Please design the inner lever of a hand punch for leather. It carries the punch wheel at its front and is one of the two handles.

Datum: pivot centre, x forward, y up, lever shut.
- Pivot: 5.9 mm shank, on which this lever turns between outer walls 12.4 mm apart. A return spring round the shank pushes up inside the handle.
- Wheel at (51, -22): hub 30 mm across and 8.6 mm wide. Journals 15.9 mm near side, 14.9 mm far side.
- Index spring, on the lever's near side: M3 screw at (12.1, -13.4). Its 4 mm tongue reaches the hub 12 mm from the wheel's axis, below and behind it, and needs 10 mm of length.
- Latch rivet at (-22, 5.5): 4.9 mm near side, 3.9 mm far side.

The cut puts 700 N on the wheel, and the hand 300 N at 120 mm behind the pivot. Sweaty hands, damp sheds. Show the wheel's turning direction on the near side; seen from there it turns counter-clockwise. 200,000 a year.

The lever needs two walls with the wheel between them and a rounded back for the palm, so one folded channel does both jobs. I use 1.5 mm S355, 12 mm wide outside. That leaves 0.2 mm on each side in the outer lever and 0.2 mm on each side of the hub.

The blank is a fork. The back stops behind the pivot, and two plain walls run on to 30 mm cheeks. Where the back runs out I expect the highest stress, about 300 MPa, still to be tested; an 8 mm radius eases it.

Holes are pierced and reamed after folding, so that the bearings line up. The near bearing is 16 mm and the far one 15 mm. The tongue's window is 10 × 4.6 mm, and one corner reaches 15.6 mm from the wheel's axis, outside the cheek. A lobe closes the metal round it.

The near wall is tapped M3 and stamped with an arrow. Crosses 0.3 mm deep roughen the handle's back. Polishing breaks the edges before chrome.

CAD program (CadQuery, mm):

```python
"""Turret lever."""

import math

import cadquery as cq

SHEET = 1.5
WIDTH = 12
BACK_R = 5
PIVOT_HOLE = 6
REACH = 51  # pivot to the working tube's axis
GRIP_X, GRIP_PITCH, GRIP_COUNT = -97, 11, 9
GRIP_LINE, GRIP_ANGLE, GRIP_DEPTH = (13.5, 0.7), 48, 0.3  # the grip is a row of plain crosses
TURRET = (REACH, -22)
CHEEK_D = 30
HUB_BORE = 15
ARROW_DEPTH = 0.3  # stamped in the near cheek; its corners are (distance from the axle, angle, radius)
ARROW = [(12, 32, 0), (10.2, 0, 0), (11.3, 0, 0), (11.3, -14, 20), (11.3, -28, 0), (12.7, -28, 0), (12.7, -14, 20), (12.7, 0, 0), (13.8, 0, 0)]
NEAR_HOLE, FAR_HOLE = 16, HUB_BORE  # the cheeks' bearings
LEAF_ANGLE = -30
LEAF_REACH = 38
TONGUE_R = 12
LEAF_PLACE = (
    cq.Location((*TURRET, 0))
    * cq.Location((0, 0, 0), (0, 0, 1), LEAF_ANGLE)
    * cq.Location((-LEAF_REACH, -TONGUE_R, 0))
)
SCREW_D = 3
TONGUE_WINDOW, TONGUE_WINDOW_X = (10, 4.6), 36.2
LATCH_PLACE = (-22, 5.5)
LATCH_HOLE, LATCH_TENON_HOLE = 5, 4  # the rivet crosses both walls and is set from outside


def polar(distance, angle):
    """The (x, y) of a point given by its distance and angle."""
    return distance * math.cos(math.radians(angle)), distance * math.sin(math.radians(angle))


FORM_TAIL = -160
FORM_FRONT = 72
FORM_DEPTH = 50
TURRET_BACK = [(FORM_TAIL, 19.3, 0), (-75, 21, 1200), (FORM_FRONT, 14.5, 0)]
CHEEK_X, CHEEK_Y = polar(CHEEK_D / 2, 110)
TURRET_SIDE = [
    (TURRET[0] + CHEEK_X, TURRET[1] + CHEEK_Y, 0), (28.5, -14, 22), (-3.5, 13.3, 8), (-17.5, 15, 8), (-23, 25, 0),  # neck
    (-152.5, 25, 0), (-152.5, 18, 3), (-144, 8.3, 12), (-72, 8, 250), (-32, 3.3, 35), (0, -18, 70),  # handle
    (33, -30.8, 8), (43, -41.3, 4), (48, -37, 3), (TURRET[0], TURRET[1] - CHEEK_D / 2, 0)]  # lobe round the tongue's window


def rounded(workplane, corners):
    """An open line through corners (x, y, radius); the first and the last are sharp."""
    workplane = workplane.moveTo(*corners[0][:2])
    for before, (x, y, radius), after in zip(corners, corners[1:], corners[2:]):
        if not radius:
            workplane = workplane.lineTo(x, y)
            continue
        corner = cq.Vector(x, y)
        back = (cq.Vector(*before[:2]) - corner).normalized()
        ahead = (cq.Vector(*after[:2]) - corner).normalized()
        half = back.getAngle(ahead) / 2
        start = corner + back * (radius / math.tan(half))
        middle = corner + (back + ahead).normalized() * (radius / math.sin(half) - radius)
        end = corner + ahead * (radius / math.tan(half))
        workplane = workplane.lineTo(start.x, start.y).threePointArc((middle.x, middle.y), (end.x, end.y))
    return workplane.lineTo(*corners[-1][:2])


def turret_form(inset):
    """What the channel encloses: inset 0 gives its outside, SHEET its inside."""
    profile = rounded(
        cq.Workplane("XY"),
        [*TURRET_BACK, (FORM_FRONT, -FORM_DEPTH, 0), (FORM_TAIL, -FORM_DEPTH, 0)],
    ).close()
    if inset:
        profile = profile.offset2D(-inset, "intersection")
    return (
        profile.extrude(WIDTH / 2 - inset, both=True)
        .edges("not |Z")
        .filter(lambda edge: edge.Center().y > 0)
        .fillet(BACK_R - inset)
    )


def gripped(form):
    """The form with a row of crosses coined into its back."""
    crosses = (
        cq.Sketch()
        .rarray(GRIP_PITCH, 1, GRIP_COUNT, 1)
        .rect(*GRIP_LINE, angle=GRIP_ANGLE)
        .reset()
        .rarray(GRIP_PITCH, 1, GRIP_COUNT, 1)
        .rect(*GRIP_LINE, angle=-GRIP_ANGLE)
        .reset()
        .clean()
    )
    lines = (
        cq.Workplane("XZ", origin=(GRIP_X, 0, 0))
        .placeSketch(crosses)
        .extrude(-FORM_DEPTH)
        .cut(form.translate((0, -GRIP_DEPTH, 0)))
    )
    return form.cut(lines)


def turret_side():
    return (
        rounded(cq.Workplane("XY"), TURRET_SIDE)
        .threePointArc((TURRET[0] + CHEEK_D / 2, TURRET[1]), TURRET_SIDE[0][:2])
        .close()
        .extrude(WIDTH, both=True)
    )


def arrow():
    """What the marking punch sinks into the near cheek."""
    return (
        rounded(
            cq.Workplane("XY", origin=(*TURRET, WIDTH / 2)),
            [(*polar(distance, angle), radius) for distance, angle, radius in ARROW],
        )
        .close()
        .extrude(-ARROW_DEPTH)
    )


def tongue_window():
    return (
        cq.Workplane(cq.Plane(LEAF_PLACE))
        .center(TONGUE_WINDOW_X, 0)
        .rect(*TONGUE_WINDOW)
        .extrude(WIDTH)
        .edges("|Z")
        .fillet(0.8)
    )


lever = (
    gripped(turret_form(0))
    .cut(turret_form(SHEET))
    .intersect(turret_side())
    .cut(cq.Workplane("XY").circle(PIVOT_HOLE / 2).extrude(WIDTH, both=True))
)
for bearing, rivet, way in ((NEAR_HOLE, LATCH_HOLE, 1), (FAR_HOLE, LATCH_TENON_HOLE, -1)):
    lever = lever.cut(
        cq.Workplane("XY")
        .moveTo(*TURRET)
        .circle(bearing / 2)
        .moveTo(*LATCH_PLACE)
        .circle(rivet / 2)
        .extrude(way * WIDTH)
    )
# near wall only
lever = lever.cut(tongue_window())
lever = lever.cut(cq.Workplane(cq.Plane(LEAF_PLACE)).circle(SCREW_D / 2).extrude(WIDTH))
lever = lever.cut(arrow())

result = lever
```
